The lid closes the top of a glass vacuum bell and carries the housing of a swinging hand tool. Datum: the glass's top end.

- Glass: 169.5 mm outside at the end, 156 mm bore; no metal contact. Seals: 5 mm cord on 158 mm bore at the end face, squeezed 20 to 25%; 3 mm cord around the outside, squeezed 10 to 15%.
- Four M6 rods (6.35 mm shanks) on a 196 mm circle. Stop nuts, 10 mm across flats and 3.2 mm high, have their tops at +4.6 mm and set the lid's level. Rods end at +18.4 mm, above a 25 × 1.5 mm washer and a 5.2 mm nut.
- Housing on top: 60 mm across, six M5 studs on a 50 mm circle, 37 × 2 mm O-ring.
- The tool pivots 23.5 mm above the lid's top, swings 20 degrees every way, and is 9 mm thick.
- Air load 2.1 kN, factor 4.
- Flat baseplate below, 230 mm across or more; no overhang.
- 50 yearly.

Seal depths and stud holes decide the thickness more than the air does. I take 304 plate, turned on both sides to 12.7 mm and then milled. With the centre hole, bending stress is about 13 MPa, and 40 MPa if tripled at the stud holes, against a yield near 205 MPa.

The underside has a 174.7 mm recess, 3 mm deep, with a 3.3 mm groove in its floor. Four pockets, 7 mm deep, land on the stop nuts. That puts the recess floor 0.6 mm above the glass and squeezes the end seal 22%.

The stud holes are blind, 9 mm deep, so no thread leads into the vacuum. The O-ring groove on top is 1.5 mm deep, for 25% squeeze.

The centre hole is 33 mm at the top and widens downwards at 20 degrees to 42 mm, so it follows the leaning tool. At 222 mm across, the lid supports the washers and stays within the baseplate.

The part in FreeCAD (millimetres):

```python
"""Lid, right way up. Its underside is at z = 0, 2.4 mm below the glass's top end."""

import math
import FreeCAD as App
import Part
from FreeCAD import Vector

GLASS_SEAL = (158, 5)  # as fitted
HOUSING_SEAL = (37, 2)
EDGE = 0.5
PLATE_T = 12.7
LID_D = 222
RING_BORE = 153
RECESS_D, RECESS_H = 174.7, 3  # takes the glass and the 3 mm cord around it
RECESS_LEAD_D, RECESS_LEAD_H = 175.5, 0.7
GLASS_GROOVE_W, GLASS_GROOVE_H = 6.4, 3.3
ROD_N = 4
ROD_CIRCLE = 196
ROD_CLEAR = 6.6
STOP_POCKET_D, STOP_POCKET_H = 13, 7  # under the lid, for the stop nuts that it is clamped on
THROAT_D = 33
HOUSING_GROOVE_W, HOUSING_GROOVE_H = 2.7, 1.5
STUD_N = 6
STUD_CIRCLE = 50
STUD_START = 30
STUD_THREAD = 5
STUD_PITCH = 0.8
STUD_TAP_H = 7.5
STUD_DRILL_H = 9
TILT_MAX = 20  # the tool's swing from upright, every way
FLARE = 2 * math.tan(math.radians(TILT_MAX))
LID_FLARE_D = THROAT_D + PLATE_T * FLARE


def disc(d, z0, z1, place=Vector(0, 0, 0)):
    return Part.makeCylinder(d / 2, z1 - z0, place + Vector(0, 0, z0))


def taper(d0, d1, z0, z1):
    return Part.makeCone(d0 / 2, d1 / 2, z1 - z0, Vector(0, 0, z0))


def rims(piece, d):
    """The round edges of that diameter, lowest first."""
    edges = [e for e in piece.Edges if type(e.Curve) is Part.Circle and abs(2 * e.Curve.Radius - d) < 0.001]
    return sorted(edges, key=lambda e: e.CenterOfMass.z)


def polar_places(circle, n, start=0):
    angles = [math.radians(start + i * 360 / n) for i in range(n)]
    return [Vector(circle / 2 * math.cos(a), circle / 2 * math.sin(a), 0) for a in angles]


def rod_places():
    return polar_places(ROD_CIRCLE, ROD_N)


def stud_places():
    return polar_places(STUD_CIRCLE, STUD_N, STUD_START)


def annulus(bore, width, z0, z1):
    return disc(bore + 2 * width, z0, z1).cut(disc(bore, z0, z1))


lid = disc(LID_D, 0, PLATE_T)
lid = lid.makeChamfer(EDGE, rims(lid, LID_D))
lid = lid.cut(disc(RECESS_D, 0, RECESS_H))
lid = lid.cut(taper(RECESS_LEAD_D, RECESS_D, 0, RECESS_LEAD_H))
lid = lid.fuse(disc(RING_BORE, 0, RECESS_H)).removeSplitter()
lid = lid.cut(taper(LID_FLARE_D, THROAT_D, 0, PLATE_T))
lid = lid.cut(annulus(GLASS_SEAL[0], GLASS_GROOVE_W, RECESS_H, RECESS_H + GLASS_GROOVE_H))
lid = lid.cut(annulus(HOUSING_SEAL[0], HOUSING_GROOVE_W, PLATE_T - HOUSING_GROOVE_H, PLATE_T))
for place in rod_places():
    lid = lid.cut(disc(ROD_CLEAR, 0, PLATE_T, place))
    lid = lid.cut(disc(STOP_POCKET_D, 0, STOP_POCKET_H, place))
for place in stud_places():
    lid = lid.cut(disc(STUD_THREAD, PLATE_T - STUD_TAP_H, PLATE_T, place))
    lid = lid.cut(disc(STUD_THREAD - STUD_PITCH, PLATE_T - STUD_DRILL_H, PLATE_T, place))

result = lid.removeSplitter()
Part.show(result)
```
